We need a frying pan that also carries a cooking pot when packed. Datum: centre of the pan's upper floor face, heights up.

- Capacity at least 0.9 L; bare mass under 150 g; burner supports span 130 mm.
- The pot is 170 mm outside with a 10 mm bottom corner. It stands on the datum face, and its handle wires hang down to height 44.1.
- A handle bracket of 87.5 mm inside radius is riveted outside, watertight, by three 4 mm rivets at height 22, at 0° and ±24.5°. Their heads stand 1 mm into the pan, and the pot must pass them.
- The pan's own handle wires reach up to 37.2 beside the wall.
- Worst load is 18 N, full. Two wire knees then press on the wall with about 41 N each at height 12, ±14.3°.

It meets flame, hot fat, salt and scarce washing water. Quantity: 50,000 a year.

The rim has a narrow slot to live in: above this pan's wires at 37.2 mm and below the pot's at 44.1. I put its top at 43, with a 4.5 mm rolled bead whose underside is at 38.5. That leaves 1.1 and 1.3 mm.

The bracket's radius and a 1 mm wall give a 173 mm bore. The pot then has 1.5 mm all round, or 0.5 mm beside the rivet heads. Capacity is π × 86.5² × 43, about 1.0 L.

3003-H14 aluminium keeps the mass near 134 g and spreads heat well. The blank is about 250 mm for a 174 mm shell, a ratio of 1.4, so one draw does it. The 10.5 mm corner draws easily and leaves a 154 mm flat.

The 4.2 mm rivet holes are pierced after drawing and leave room for the coats. The rim is curled bare, then the pan is hard anodised and coated with PTFE inside.

The part in FreeCAD (millimetres):

```python
"""Pan. z = 0 is the floor's underside, 1 mm below the brief's datum, so heights here are 1 mm greater."""

import FreeCAD as App
import Part
from FreeCAD import Vector
from math import cos, radians, sin

SHEET = 1
CURL = 295  # degrees that a rim is rolled through
PAN = dict(bore=173, height=44, corner=10.5, bead=4.5)  # 1 litre to the brim
PLATE = 1.2
BRACKET = dict(z=23, rivet=24.5, rivet_rise=0)
RIVET_D = 4.2
WALL = PAN["bore"] / 2 + SHEET


def polar(radius, angle, z=0):
    return Vector(radius * cos(radians(angle)), radius * sin(radians(angle)), z)


def shell(wall, height, corner, bead, sheet=SHEET):
    """A round shell of sheet, with its rim rolled outward into a bead."""
    rim = height - bead / 2
    outer = bead / 2
    inner = outer - sheet

    def curl(radius, turn):
        angle = radians(180 - turn)
        return Vector(wall + inner + radius * cos(angle), 0, rim + radius * sin(angle))

    def bend(radius):
        """The middle of the arc between floor and wall."""
        return Vector(wall - corner + radius * cos(radians(45)), 0, corner - radius * sin(radians(45)))

    floor_under = Vector(wall - corner, 0, 0)
    floor_top = Vector(wall - corner, 0, sheet)
    wall_out = Vector(wall, 0, corner)
    wall_in = Vector(wall - sheet, 0, corner)
    rim_out = Vector(wall, 0, rim)
    rim_in = Vector(wall - sheet, 0, rim)

    profile = [
        Part.LineSegment(Vector(0, 0, 0), floor_under),
        Part.Arc(floor_under, bend(corner), wall_out),
        Part.LineSegment(wall_out, rim_out),
        Part.Arc(rim_out, curl(inner, CURL / 2), curl(inner, CURL)),
        Part.LineSegment(curl(inner, CURL), curl(outer, CURL)),
        Part.Arc(curl(outer, CURL), curl(outer, CURL / 2), rim_in),
        Part.LineSegment(rim_in, wall_in),
        Part.Arc(wall_in, bend(corner - sheet), floor_top),
        Part.LineSegment(floor_top, Vector(0, 0, sheet)),
        Part.LineSegment(Vector(0, 0, sheet), Vector(0, 0, 0)),
    ]
    face = Part.Face(Part.Wire([curve.toShape() for curve in profile]))
    return face.revolve(Vector(0, 0, 0), Vector(0, 0, 1), 360)


def rivet_holes(b):
    """The three rivets of a vessel, on its outer wall, looking outward."""
    spots = [(-b["rivet"], b["rivet_rise"]), (0, 0), (b["rivet"], b["rivet_rise"])]
    return [
        Part.makeCylinder(RIVET_D / 2, 4 * PLATE, polar(WALL - 2 * PLATE, angle, b["z"] + rise), polar(1, angle))
        for angle, rise in spots
    ]


piece = shell(WALL, PAN["height"], PAN["corner"], PAN["bead"])
for hole in rivet_holes(BRACKET):
    piece = piece.cut(hole)

result = piece.removeSplitter()
Part.show(result)
```
